This is the flexible, non-rotating gear of a hollow robot joint. Datum: its open, toothed end.

- Inside: a flexible ball bearing, 80 mm outside and 13 mm wide, starts at the datum. Its cam lifts the gear 0.42 mm on the long axis, 6.5 mm from the datum, at up to 2,000 rpm.
- Outside: a rigid gear with 202 teeth, module 0.4, tips on 83 mm and roots on 84 mm, covers the first 14 mm.
- Fixed ring: bore 126 mm, rear face 31.5 mm from the datum. Inside it, a race ring must be clamped at 30 mm.
- Plate behind: 119 mm pilot, 3 mm long, sealed by a 1.5 mm O-ring.
- Screws passing through: twelve M4 on 132 mm from 15°, twelve M3 on 136 mm from 0°; a 3 mm dowel on 136 mm at 22.5°.
- Case diameter: 142 mm.
- Torque: 281 N m rated, 841 N m peak.
- Greased; 1,000 a year.

The gear must flex twice per cam turn yet carry 281 N m, so it is quenched and tempered 42CrMo4 in the shape of a hat. It is drilled while stout, thinned on a plug, then hobbed and ground.

The tube wall is 0.4 mm: 281,000/(2π × 40.2² × 0.4) = 69 MPa of shear. An R2 bend leads into a diaphragm that thins from 0.35 to 0.25 mm outward, where less section is needed for the same torque.

There are 200 teeth, two fewer than the mate, with tips on 82.95 mm. The hat cones from its diaphragm, so the lift grows to 0.54 mm at the mouth; the teeth are cut 0.16 mm deeper there to keep the flanks apart.

The 142 mm brim is 4.5 mm thick. Its 1.5 mm spigot centres the gear and clamps the race ring. The dowel's hole is 3.1 mm, because the pilots do the centring.

The part in build123d (millimetres):

```python
"""Flexspline. As it sits on the cam, coned; without lift, as it is machined.
The toothed end is z = 0; the Y_ stations count from 13 mm ahead of it."""

import math
from typing import NamedTuple
from build123d import *

def polar(radius, angle):
    return radius * math.cos(math.radians(angle)), radius * math.sin(math.radians(angle))


class Pattern(NamedTuple):
    """Evenly spaced places on a circle about the axis."""

    d: float
    count: int
    first: float = 0

    @property
    def angles(self):
        return [self.first + 360 * k / self.count for k in range(self.count)]

    @property
    def spots(self):
        return [polar(self.d / 2, angle) for angle in self.angles]


class Ring(NamedTuple):
    """Catalogue sizes of a bearing, seal or magnet."""

    bore: float
    d: float
    width: float


class Corner(NamedTuple):
    d: float
    y: float
    chamfer: float = 0
    radius: float = 0


class Turned:
    """Half section of a round piece: its outside and its bore, each from front to rear. The front face is the piece's z = 0."""

    def __init__(self, outside, bore):
        self.outside, self.bore = [Corner(*c) for c in outside], [Corner(*c) for c in bore]
        self.front = self.outside[0].y
        self.length = self.outside[-1].y - self.front

    def z(self, station):
        return station - self.front

    def sketch(self):
        corners = self.outside + self.bore[::-1]
        with BuildSketch(Plane.XZ) as half:
            Polygon(*[(c.d / 2, self.z(c.y)) for c in corners], align=None)
            for c in corners:
                vertex = half.vertices().sort_by_distance((c.d / 2, self.z(c.y), 0))[0]
                if c.chamfer:
                    chamfer(vertex, c.chamfer)
                elif c.radius:
                    fillet(vertex, c.radius)
        return half.sketch


Y_BRIM = 44.5
Y_PLATE = 49
CASE_D = 142
EDGE = 0.3
LEAD = 0.5
GEAR_PLAY = 0.008  # pilots that centre the gear, each finished to suit its mate
PRESS = 0.012  # the tube's bore is smaller than the flexible bearing by so much
CLEARANCE = {2: 2.4, 3: 3.4, 4: 4.5, 5: 5.5}  # ISO 273 medium
MOUNT_HOLES = Pattern(132, 12, 7.5)
CASE_SCREWS = Pattern(136, 12)
BRIM_SCREWS = Pattern(MOUNT_HOLES.d, 12, 15)
CASE_DOWEL = Pattern(CASE_SCREWS.d, 1, 22.5)  # it only clocks; the pilots centre
DOWEL_D = 3
DOWEL_PLAY = 0.1  # for the error of both holes' places
DOWEL_SLIP_D = DOWEL_D + DOWEL_PLAY
GLAND_W = 2
GLAND_DEPTH = 1.15
BRIM_PILOT = 119
RACE_PILOT = 126
SPIGOT = 3
BRIM_SPIGOT = 1.5  # centres the flexspline in the outer ring, and clamps the race ring
Y_DIAPHRAGM = Y_BRIM - BRIM_SPIGOT
MODULE = 0.4
FLEX_TEETH = 200
PRESSURE_ANGLE, SHIFT = 20, 3.25
CAM_LIFT = 0.42  # in the plane of the balls; 0.54 at the mouth, 0.29 at the teeth's rear end
FLEX_ROOT_D = MODULE * (FLEX_TEETH - 2.5 + 2 * SHIFT)
FLEX_TIP_D = 82.95
LEAD_RELIEF = 0.16  # the teeth sink by so much from the plane of the balls to the mouth
Y_TEETH, TOOTH_FACE, TOOTH_RUNOUT = 13, 14, 3
Y_TEETH_END = Y_TEETH + TOOTH_FACE
FLEX_WALL, FLEX_BEND, DIAPHRAGM_IN, DIAPHRAGM_OUT = 0.4, 2, 0.35, 0.25
DIAPHRAGM_D, DIAPHRAGM_BLEND = BRIM_PILOT - 0.4, 1
FLEX_BEARING = Ring(60, 80, 13)  # 3E812
FLEX_BORE, FLEX_TUBE_D = FLEX_BEARING.d - PRESS, FLEX_BEARING.d + 2 * FLEX_WALL
Y_CAM = Y_TEETH
Y_BALLS = Y_CAM + FLEX_BEARING.width / 2


def rear_gland(pilot, face):
    return [(pilot, face - GLAND_DEPTH, EDGE), (pilot + 2 * GLAND_W, face - GLAND_DEPTH), (pilot + 2 * GLAND_W, face)]


def land(d, start, end, first=0, last=0):
    """A cylinder between two stations, with the chamfer at each end."""
    return [(d, start, first), (d, end, last)]


Y_DIAPHRAGM_BACK = Y_DIAPHRAGM + DIAPHRAGM_OUT
Y_FLEX_BEND = Y_DIAPHRAGM_BACK - DIAPHRAGM_IN - FLEX_BEND
FLEXSPLINE = Turned(
    [(FLEX_TIP_D - 2 * LEAD_RELIEF, Y_TEETH), *land(FLEX_TIP_D, Y_BALLS, Y_TEETH_END), (FLEX_TUBE_D, Y_TEETH_END + TOOTH_RUNOUT),
     (FLEX_TUBE_D, Y_DIAPHRAGM_BACK - DIAPHRAGM_IN, 0, FLEX_BEND), (DIAPHRAGM_D - 2 * DIAPHRAGM_BLEND, Y_DIAPHRAGM),
     *land(RACE_PILOT - GEAR_PLAY, Y_DIAPHRAGM, Y_BRIM, EDGE), *land(CASE_D, Y_BRIM, Y_PLATE, LEAD, EDGE)],
    [(FLEX_BORE, Y_TEETH, EDGE), (FLEX_BORE, Y_DIAPHRAGM_BACK, 0, FLEX_BEND + DIAPHRAGM_IN), (DIAPHRAGM_D, Y_DIAPHRAGM_BACK, 0, DIAPHRAGM_BLEND),
     (DIAPHRAGM_D, Y_BRIM), (BRIM_PILOT, Y_PLATE - SPIGOT - LEAD), *rear_gland(BRIM_PILOT, Y_PLATE)])


def from_front(pattern, z=0):
    return Locations(*[Location((x, y, z), (180, 0, 0)) for x, y in pattern.spots])


def flex_half_tooth(d, relief=0):
    """Half the thickness of a flexspline tooth on the diameter d, where the hob has gone deeper by the relief."""
    pitch_angle = math.radians(PRESSURE_ANGLE)
    angle = math.acos(MODULE * FLEX_TEETH * math.cos(pitch_angle) / d)
    on_pitch = (math.pi / 2 + 2 * (SHIFT - relief / MODULE) * math.tan(pitch_angle)) / FLEX_TEETH
    return d / 2 * (on_pitch + math.tan(pitch_angle) - pitch_angle - math.tan(angle) + angle)


def coned(lift, station):
    """The hat's lift at a station: it grows with the distance from the diaphragm."""
    return lift * (Y_DIAPHRAGM - station) / (Y_DIAPHRAGM - Y_BALLS)


def toothed(count, low_d, low_half, high_d, high_half):
    """The outline of teeth that point outward, the first on +x."""
    flanks = [(low_d, -low_half), (high_d, -high_half), (high_d, high_half), (low_d, low_half)]
    return [polar(d / 2, 360 * k / count + math.degrees(2 * half / d)) for k in range(count) for d, half in flanks]


def sprung(x, y, lift):
    """Where the cam takes a point of the tooth band, which bends without stretching."""
    radius, angle, neutral = math.hypot(x, y), math.atan2(y, x), (FLEX_BEARING.d + FLEX_ROOT_D) / 4
    aside = lift / neutral * math.sin(2 * angle) * (2 * (radius - neutral) / radius - 0.5)
    return polar(radius + lift * math.cos(2 * angle), math.degrees(angle + aside))


def flex_outline(lift, tip_d=FLEX_TIP_D, relief=0):
    root_d = FLEX_ROOT_D - 2 * relief
    return [sprung(x, y, lift) for x, y in toothed(FLEX_TEETH, root_d, flex_half_tooth(root_d, relief), tip_d, flex_half_tooth(tip_d, relief))]


def tooth_section(lift, station, tip_d, relief=0):
    return Face(Wire.make_polygon([(x, y, FLEXSPLINE.z(station)) for x, y in flex_outline(coned(lift, station), tip_d, relief)]))


def oval(d, lift, z=0):
    with BuildSketch(Plane.XY.offset(z)) as face:
        Ellipse(d / 2 + lift, d / 2 - lift)
    return face.sketch


lift = CAM_LIFT

last_d = FLEX_ROOT_D + 0.1  # where the teeth have all but run out
y_wall = Y_TEETH_END + TOOTH_RUNOUT
y_last = y_wall - TOOTH_RUNOUT * (last_d - FLEX_TUBE_D) / (FLEX_TIP_D - FLEX_TUBE_D)

def ovals(*rows):
    return [oval(d, coned(lift, y) * (y < Y_FLEX_BEND), FLEXSPLINE.z(y)) for d, y in rows]

with BuildPart() as hat:
    revolve(FLEXSPLINE.sketch(), Axis.Z)
    with from_front(CASE_SCREWS):
        Hole(CLEARANCE[3] / 2)
    with from_front(BRIM_SCREWS):
        Hole(CLEARANCE[4] / 2)
    with from_front(CASE_DOWEL):
        Hole(DOWEL_SLIP_D / 2)
    split(bisect_by=Plane.XY.offset(FLEXSPLINE.z(Y_FLEX_BEND)))
    loft(ovals((FLEX_ROOT_D - 0.04, y_last), (FLEX_TUBE_D, y_wall), (FLEX_TUBE_D, Y_FLEX_BEND)), ruled=True)
    loft([tooth_section(lift, Y_TEETH, FLEX_TIP_D - 2 * LEAD_RELIEF, LEAD_RELIEF), tooth_section(lift, Y_BALLS, FLEX_TIP_D),
          tooth_section(lift, Y_TEETH_END, FLEX_TIP_D), tooth_section(lift, y_last, last_d)], ruled=True)
    loft(ovals((FLEX_BORE + 2 * EDGE, Y_TEETH), (FLEX_BORE, Y_TEETH + EDGE), (FLEX_BORE, y_wall), (FLEX_BORE, Y_FLEX_BEND)),
         ruled=True, mode=Mode.SUBTRACT)

result = hat.part
```
